This shaft carries the magnets of a robot joint's motor and drives the joint's gear; 300 are needed a year. It turns at up to 1700 rpm with 5.7 N m (the joint's peak of 433 N m, through the gear's 101:1 at about 75% efficiency), and a cable tube of 17 mm, which turns slowly with the joint, passes through it. Measured from the motor side of the front bearing, positive toward the gear, it meets:
- two 6805 bearings (25 x 37 x 7, inner shoulder at most 28.8 mm) at 0 to 7 and −52 to −45 mm;
- a seal lip for 25 mm at 9 to 14;
- the gear's wave generator at 34 to 45, bore 24.04 with a flat 11.42 mm from the axis;
- a floating brake disc with the same bore at −72.5 to −53.5;
- a magnet sleeve, bore 28.84, at −40 to −6;
- a code ring, bore 22.6 and 3 mm wide, at −76 to −73.

Everything sits on one axis, so the shaft is turned from bar and its bearing and code ring seats and the seal's track are ground. The 19.5 mm bore leaves 1.2 mm round the cable tube. Outside, the diameter falls from the middle to both ends: 28.8 mm under the magnets, which also gives both bearings their shoulder, then 25.01 for a light press in the bearings, then 24. Each piece thus slides over the smaller steps to its place. The front journal runs on under the seal, to 34 mm. With its press size all the way, the bearing would be forced over the seal's track and could score it; from 8 mm on the journal is therefore 24.97 mm, 0.03 less than the bearing's bore. Its end is a sharp step 0.5 mm high, which stops the wave generator but can cut the seal's lip; the seal therefore goes on over a tapered sleeve of 25.1 mm, which sits on the 24 mm end, against the step, and covers it.

A flat 0.6 mm deep at each end turns the wave generator and the brake disc. It is only 7.5 mm wide, so 5.7 N m can press near its edge with 5.7 / 0.00375 = 1.5 kN. That and walls down to 1.6 mm call for 42CrMo4. The code ring's seat, 22.63 mm, lies below the flat, so the ring is gripped all round and stops at a step.

The model, in build123d:

```python
"""Rotor shaft 32."""

import math
from functools import cache
from typing import NamedTuple
from build123d import *

class Drive(NamedTuple):
    """One size of joint drive; z runs from the housing's end face toward the output."""

    size: int  # of the strain-wave gear
    body_d: float  # housing
    trim_h: float  # bright ring in the joint's gap
    seat: float  # depth of the housing's shoulder
    flange_t: float  # motor case flange, output flange
    gear_d: float
    gear_h: float
    outer_ring_h: float
    spline_d: float
    output_d: float
    mount: tuple  # bolt circle, thread, screw length, depth of the thread in the housing
    output: tuple  # bolt circle, thread, screw length, count
    web_t: float  # link's web on the output
    pilot_d: float  # output flange in the link
    dowel: tuple  # diameter and length; it clocks the link on the output flange
    case_d: float
    stator: tuple  # outside, bore, length
    bearing: tuple  # name, bore, outside, width, shoulder of the inner ring
    shaft_bore: float
    tube_bearing: tuple  # the same, at the cable tube's free end
    brake: tuple  # outside, length, torque
    rear_m: int  # thread of the rear screws and pillars
    wiring: tuple  # the motor's peak amperes, mm2 of its cores, amperes of the fuse for the trunk onward, height of a mated plug
    rating: tuple  # watts, rated and peak N m, degrees a second
    grams: tuple  # gear, stator, rotor, brake

    gear_z = property(lambda s: s.flange_t - s.seat)
    output_z = property(lambda s: s.gear_z + s.gear_h)
    link_z = property(lambda s: s.output_z + s.flange_t)
    hub_z = property(lambda s: s.trim_h + JOINT_GAP)
    front_bearing_z = property(lambda s: s.gear_z - BEARING_LIP - s.bearing[3])
    stator_z = property(lambda s: s.front_bearing_z - 2 - s.stator[2])
    case_end = property(lambda s: s.stator_z - 3)
    rear_z = property(lambda s: s.case_end - s.bearing[3])
    brake_z = property(lambda s: s.rear_z - s.brake[1])
    shaft_end = property(lambda s: s.brake_z - 1 - CODE_RING_H)
    ring_z = property(lambda s: s.shaft_end - 1 - OUTPUT_RING_H)
    head_z = property(lambda s: s.ring_z - 1)
    plate_z = property(lambda s: s.head_z - BOARD_T)
    back_z = property(lambda s: s.plate_z - END_PLATE_T)
    tube_d = property(lambda s: s.tube_bearing[1])
    tube_end = property(lambda s: s.plate_z - BEARING_FLOAT - s.tube_bearing[3])
    tube_top = property(lambda s: s.link_z + PILOT_H - TUBE_STOP)
    grip_d = property(lambda s: s.tube_bearing[2] - 2)
    hub_r = property(lambda s: s.tube_bearing[2] / 2 + 3.5)
    rear_pcd = property(lambda s: (s.case_d + s.stator[0]) / 2)
    throat_d = property(lambda s: s.case_d + 4)
    stub_d = property(lambda s: s.bearing[1] - 1)
    ring_seat_d = property(lambda s: s.stub_d - 2 * SHAFT_FLAT - 0.2)
    rotor_seat_d = property(lambda s: s.bearing[4])
    lead_d = property(lambda s: round(2.16 * CORES[s.wiring[1]], 1))  # round the motor's three cores
    lead_hole = property(lambda s: round(s.lead_d) + 1)
    lead_r = property(lambda s: (s.stator[0] - s.lead_hole) / 2 - 2)


LARGE = Drive(32, 154, 10, 14, 6, 142, 42, 26, 80, 112, (132, 5, 45, 15), (100, 5, 25, 16), 10, 70, (5, 12), 108, (94, 56, 42), ("6805", 25, 37, 7, 28.8), 19.5, ("6703", 17, 23, 4, 18.6), (72, 18, 4), 4, (23, 2.5, 25, 22), (900, 178, 433, 100), (3100, 1300, 420, 520))
JOINT_GAP = 1
BEARING_LIP = 2
SPIGOT_H = 2
CODE_RING_H = 3
BOARD_T = 1.6
SHAFT_FLAT = 0.6
BEARING_GRIP = 0.011
TRACK_PLAY = 0.03  # of the front bearing on the seal's track, over which it slides to its seat
PILOT_H, TUBE_STOP, PRESS_GRIP, BEARING_FLOAT = 3, 1.5, 0.03, 0.2
OUTPUT_RING_H = 4
END_PLATE_T = 8
CORES = {4: 3.1, 2.5: 2.4, 1.5: 1.9, 0.75: 1.4}  # mm2 and diameter of fine-stranded ETFE wire
CUT = Mode.SUBTRACT


def outline(points, plane=Plane.XY, edge=0.0):
    """A face through points (u, v) or (u, v, corner radius); edge chamfers the other outside corners."""
    spots = [Vector(p[0], p[1]) for p in points]
    turn = math.copysign(1, sum(a.cross(b).Z for a, b in zip(spots, spots[1:] + spots[:1])))
    runs = []
    for k, (p, here) in enumerate(zip(points, spots)):
        back, on = spots[k - 1] - here, spots[(k + 1) % len(spots)] - here
        a, b = back.normalized(), on.normalized()
        half = math.radians(a.get_angle(b)) / 2
        if len(p) > 2 and p[2]:
            reach = p[2] / math.tan(half)
            runs.append([here + a * reach, here + (a + b).normalized() * (p[2] / math.sin(half) - p[2]), here + b * reach])
        elif edge and len(p) == 2 and p[0] and b.cross(a).Z * turn > 0.99 and min(back.length, on.length) > 2.4 * edge:
            runs.append([here + a * edge, here + b * edge])
        else:
            runs.append([here])
    edges = []
    for run, following in zip(runs, runs[1:] + runs[:1]):
        if len(run) > 1:
            edges.append(Edge.make_three_point_arc(*run) if len(run) == 3 else Edge.make_line(*run))
        if (run[-1] - following[0]).length > 1e-6:
            edges.append(Edge.make_line(run[-1], following[0]))
    return plane.location * Face(Wire(edges))


def turned(profile, at=Location(), edge=0.0, mode=Mode.ADD):
    """Revolves a profile of (radius, z) about the z of a place."""
    return add(at * Solid.revolve(outline(profile, Plane.XZ, edge), 360, Axis.Z), mode=mode)


def prism(points, z0, z1, plane=Plane.XY, mode=Mode.ADD):
    """Extrudes an outline between two heights above a plane."""
    return add(Solid.extrude(outline(points, plane.offset(z0)), plane.z_dir * (z1 - z0)), mode=mode)


def rectangle(x0, x1, y0, y1, radius=0):
    return [(x0, y0, radius), (x1, y0, radius), (x1, y1, radius), (x0, y1, radius)]


def block(x0, x1, y0, y1, z0, z1, radius=0, plane=Plane.XY, mode=Mode.ADD):
    """A box between its faces, with rounded upright edges."""
    return prism(rectangle(x0, x1, y0, y1, radius), z0, z1, plane, mode)


def generator_z(s):
    return s.output_z - 4 - round(0.3 * s.gear_h), s.output_z - 4


@cache
def make_rotor_shaft(s):
    """Hollow; a flat at each end drives the wave generator and the brake disc, and the code ring is pressed up to the last step.
    The motor side of the front bearing, from which the brief measures, is at z = -17 here; z points toward the gear.
    The seal goes on over a tapered sleeve, which covers the sharp step that stops the wave generator."""
    bore, stub, journal, seat, ring = s.shaft_bore / 2, s.stub_d / 2, (s.bearing[1] + BEARING_GRIP) / 2, s.rotor_seat_d / 2, (s.ring_seat_d + PRESS_GRIP) / 2
    front, rear, step, (cam, top) = s.front_bearing_z, s.case_end + SPIGOT_H, s.shaft_end + CODE_RING_H, generator_z(s)
    track, relief = (s.bearing[1] - TRACK_PLAY) / 2, front + s.bearing[3] + 1  # the seal's track, and where it begins
    with BuildPart() as part:
        turned([(bore, s.shaft_end, 0), (ring, s.shaft_end), (ring, step), (stub, step, 0), (stub, s.rear_z + 1), (journal, s.rear_z + 1, 0), (journal, rear), (seat, rear), (seat, front), (journal, front),
                (journal, relief), (track, relief), (track, cam, 0), (stub, cam), (stub, top - 2), (bore, top - 2, 0)], edge=0.3)
        block(stub - SHAFT_FLAT, stub + 1, -stub, stub, cam, top, mode=CUT)
        block(stub - SHAFT_FLAT, stub + 1, -stub, stub, s.shaft_end, s.rear_z + 1, mode=CUT)
    return part.part


result = make_rotor_shaft(LARGE)
```
